Design the shelf between two lockers of a vehicle's parcel cabinet. Measure outward from the cabinet's middle plane.

The lockers' back wall is 1.5 mm thick and stands in that plane. The front sheet's back is at 379 mm. Partitions of 1.5 mm sheet stand 332.5 mm apart, and the next column's shelf meets each of them at the same height. On the lock side a cable duct rises along the partition: 30 mm wide, and 54 mm deep about a middle at 293.5 mm. On the hinge side a post's foot stands behind the front sheet, 36 mm wide and 6 mm thick.

A parcel weighs 5 kg on average; count three times that for potholes. The lockers on both sides of the vehicle have their hinges on the customer's same hand. 2,400 a year, placed without jigs and welded.

At 2,400 a year every extra step counts, so the shelf stays flat: one laser cut and no folds. It measures 332.5 x 377.5 mm and starts 1.5 mm from the middle plane, just clear of the back wall.

In a pothole the parcel weighs 150 N. Spread between the partitions, that gives 6.2 N m and 44 MPa in 1.5 mm of 5052. At rest the middle would sag about 3 mm if the edges only lay loose; welded tabs reduce that.

Each side edge has two tabs, 30 mm wide and 1.5 mm long. They are at 60 and 300 mm on the hinge side and at 110 and 355 mm on the lock side, so two neighbouring shelves use different slots in their common partition.

A notch 30.3 x 54.6 mm lets the duct through with 0.3 mm of play, and a corner notch of 36.2 x 6 mm takes the post's foot. Turned half round, the same shelf serves the other side of the vehicle.

The model, in CadQuery:

```python
"""Shelf. x runs toward the lock, y outward; notched for the lock duct and the hinge post."""

import cadquery as cq

SIDES = (1, -1)
HALF_W = 400
SHEET_T = 1.5
COLUMN = 334
CELL_W = COLUMN - SHEET_T
JAMB_DEEP = 19.5
POST_PLAY = 0.2
POST_BASE = (36, 6)
TAB_W = 30
TAB_PLAY = 0.3
SHELF_TABS = ((60, 300), (110, 355))
LOCK = (23, 74, 58)
LOCK_FACE = -JAMB_DEEP - SHEET_T
DUCT = (54, 30)
DUCT_DEEP = LOCK[2] - LOCK_FACE + 0.5 + DUCT[0] / 2


def panel(width, height, radius=0, at=(0, 0)):
    sheet = cq.Workplane("XY").box(width, height, SHEET_T, centered=(True, True, False))
    if radius:
        sheet = sheet.edges("|Z").fillet(radius)
    return sheet.translate((*at, 0))


def tabbed(low, high, tabs):
    """A sheet as wide as a cell, with tabs that alternate with its neighbour's."""
    places = [(-s * CELL_W / 2, v) for s, row in zip(SIDES, tabs) for v in row]
    tongues = cq.Workplane("XY").pushPoints(places).rect(2 * SHEET_T, TAB_W).extrude(SHEET_T)
    return panel(CELL_W, high - low, at=(0, (low + high) / 2)).union(tongues)


front = HALF_W + LOCK_FACE
duct_notch = panel(2 * (DUCT[1] + TAB_PLAY), DUCT[0] + 2 * TAB_PLAY, 2 * SHEET_T, (CELL_W / 2, HALF_W - DUCT_DEEP))
post_notch = panel(2 * (POST_BASE[0] + POST_PLAY), 2 * POST_BASE[1], at=(-CELL_W / 2, front))

result = tabbed(SHEET_T, front, SHELF_TABS).cut(duct_notch).cut(post_notch)
```
